Each bogie of an indoor rail robot has a sawn aluminium block whose two ends need a cover against knocks and dirt; with eight on a robot, 800 are made a year. From the middle of the end face's top edge, the face reaches 35.5 mm to each side. Its sides drop 2 mm, then run inward at 45° to a flat bottom 11 mm wide and 32 mm down. M4 threads lie 12 mm down in the middle, and 6 mm down at 24 mm to each side. A plate on top overhangs the face by 2 mm. Wheels turn 6 mm off the sloping flanks, and the rail's crest is 52.6 mm down. The cover carries no working load.

Since nothing loads it, the cover can be a flat piece, laser-cut from 6061 sheet and finished like its block. At 1.9 mm thick it stays just inside the top plate's 2 mm overhang, so it has no exposed upper edge to catch on things.

Its outline follows the block's 45° flanks exactly, because the wheels turn close beside them. At the bottom the two slopes run on to a tip with a 10 mm radius instead of stopping at the block's flat. The tip ends 33.4 mm down, so it hides the block's lower edge but for 0.2 mm at the corners. It has no sharp point, and the rail is still 19 mm away.

Three 4.5 mm holes take M4 screws. The piece is symmetrical, so it fits either end and either way round.

The model, in CadQuery:

```python
"""Bogie end."""

import math
import cadquery as cq

CLEARANCE = {3: 3.4, 4: 4.5, 5: 5.5, 6: 6.6, 8: 9, 10: 11}
RAIL_D = 32
RAIL_Z = 36
WHEEL_D = 76
WHEEL_W = 32
WHEEL_GAP = 6
LEAN = 45
SIN_LEAN = math.sin(math.radians(LEAN))
WHEEL_OFF = (WHEEL_D + RAIL_D) / 2 * SIN_LEAN  # a wheel's middle lies this far beside and above the rail's
BOGIE_T = 6.35
BOGIE_TOP = 111
BLOCK_TOP = BOGIE_TOP - BOGIE_T
BLOCK_H = 32
BLOCK_LAND = 2
AXLE_X = WHEEL_OFF - (WHEEL_W / 2 + WHEEL_GAP) * SIN_LEAN
AXLE_Z = RAIL_Z + 2 * WHEEL_OFF - AXLE_X - BLOCK_TOP  # below the block's top
VEE = AXLE_X - AXLE_Z  # half width and depth of the whole V
END_T, END_SCREWS = 1.9, [(-24, -6), (0, -12), (24, -6)]
BLOCK_SECTION = [(-VEE + BLOCK_LAND, 0), (-VEE + BLOCK_LAND, -BLOCK_LAND), (-VEE + BLOCK_H, -BLOCK_H), (VEE - BLOCK_H, -BLOCK_H), (VEE - BLOCK_LAND, -BLOCK_LAND), (VEE - BLOCK_LAND, 0)]

end = (
    cq.Workplane("XY")
    .polyline([*BLOCK_SECTION[:2], (0, -VEE), *BLOCK_SECTION[4:]])
    .close()
    .extrude(END_T / 2, both=True)
    .edges("|Z")
    .edges("<Y")
    .fillet(10)
    .faces(">Z")
    .workplane(origin=(0, 0, 0))
    .pushPoints(END_SCREWS)
    .hole(CLEARANCE[4])
)

result = end
```
